Each 2,000 mm module of a welded track bed needs a true seat for the toothed rack that drives a robot carriage, welded onto the module's cross plates against the inner wall of a beam. Measured from that wall and from the plates' top, the rack's back stands 30 mm out and its underside 20 mm up; it is 29 mm square, 1,000 mm long, with M8 screws every 125 mm from 62.5 mm, and 8 mm pins 35 mm from its ends, all 9 mm from its back, and one rack spans −500 to 500 mm from the module's middle while the others bridge to the neighbours. The pinion reaches to 23 mm from the rack's back and hangs 1 mm below its underside, pushing with 4,000 N along the rack, 1,550 N towards the beam and, since the teeth are helical, 1,420 N up or down; 200 seats are needed a year.

The rack needs a flat floor and a straight back, both true over 2 m after welding. I weld on a 50 × 25 mm flat of S235 and mill it on the finished module, since heat would bend a seat milled earlier.

The cut leaves a floor 20 mm thick and a back 5 mm high, 30 mm from the beam. The back takes the 1,550 N, so the screws need not take it in shear. They do hold the rack down: the push acts 9.5 mm above the top of the back, and the lift 26 mm out from it, which together tip the rack with 1,550 × 9.5 + 1,420 × 26 = 51,600 N mm. At the screws, 9 mm out, that is 5.7 kN, and a single M8 screw of class 8.8 clamps with about 17 kN. The floor is only 20 mm wide: the pinion dips below the rack and comes to 23 mm, which leaves 3 mm.

Sixteen M8 threads go right through at 125 mm. There are three reamed 8 mm holes, at −465, 465 and 535 mm. A rack that bridges two modules is pinned to the first only, so that its pins do not fight the joint.

The model, in CadQuery:

```python
"""Rack seat."""

import cadquery as cq


def both(v, about=0):
    return (about - v, about + v)


MODULE = 2000
PAD_T = 20
PAD_STOCK = 25
RACK_L = 1000
RACK_PITCH = 125
RACK_HOLE_Y = 9
RACK_PIN_X = 35
RACK_SEAT_W, RACK_BACK = 50, 30
RACK_HOLE_D = 8
RACK_TAPPED_XS = [RACK_PITCH * (k + 0.5) - MODULE / 2 for k in range(MODULE // RACK_PITCH)]
RACK_REAMED_XS = [*both(RACK_L / 2 - RACK_PIN_X), RACK_L / 2 + RACK_PIN_X]  # a rack that bridges two modules is pinned to the first only

seat = (
    cq.Workplane("YZ")
    .polyline([
        (0, 0),
        (RACK_SEAT_W, 0),
        (RACK_SEAT_W, PAD_T),
        (RACK_BACK, PAD_T),
        (RACK_BACK, PAD_STOCK),
        (0, PAD_STOCK),
    ])
    .close()
    .extrude(MODULE / 2, both=True)
    .copyWorkplane(cq.Workplane("XY", origin=(0, 0, PAD_T)))
    .pushPoints([(x, RACK_BACK + RACK_HOLE_Y) for x in RACK_TAPPED_XS + RACK_REAMED_XS])
    .hole(RACK_HOLE_D, PAD_T)
)

result = seat
```
